- Sets how far a battery cradle hangs below a robot's deck, so that the nuts can be pulled tight without bending either. Two a year.
- It stands on an M4 threaded rod between the deck's underside and the cradle's upper face, 54 mm apart.
- Rod holes in deck and cradle: 4.5 mm.
- From the rod's axis it is 9 mm to the edge of the deck's battery opening, and 10.5 mm to the battery.
- Clamping force: about 1 kN a rod. The battery weighs 25 N.
- The deck is 2 mm aluminium. Dry rooms.

Clamping decides this piece, as the battery's weight is small beside 1 kN. I saw it from steel tube, 8 mm across with a 1.5 mm wall, to 54 mm.

The bore of 5 slides over the rod with half a millimetre all round, and is larger than the 4.5 mm holes, so the whole end face bears on the sheet. That face is 30.6 mm², which puts 1,000 / 30.6 = 33 MPa on the aluminium deck, far below what would dent it. The tube itself sees the same stress.

Its 4 mm radius keeps it 5 mm back from the opening's edge and clear of the battery. Both ends need a square cut, as they set the cradle level.

The model, in FreeCAD:

```python
"""Cradle spacer."""

import FreeCAD as App
import Part
from FreeCAD import Vector

PLATE_T = 2
DECK_Z = 143
UNDER_Z = DECK_Z - PLATE_T
BATTERY_Z = 87
SPACER_D = 8
SPACER_WALL = 1.5
CRADLE_SPACER_L = UNDER_Z - BATTERY_Z
bore = SPACER_D - 2 * SPACER_WALL
outside = SPACER_D
length = CRADLE_SPACER_L

part = Part.makeCylinder(outside / 2, length)
part = part.cut(Part.makeCylinder(bore / 2, length + 2, Vector(0, 0, -1)))

result = part
Part.show(result)
```
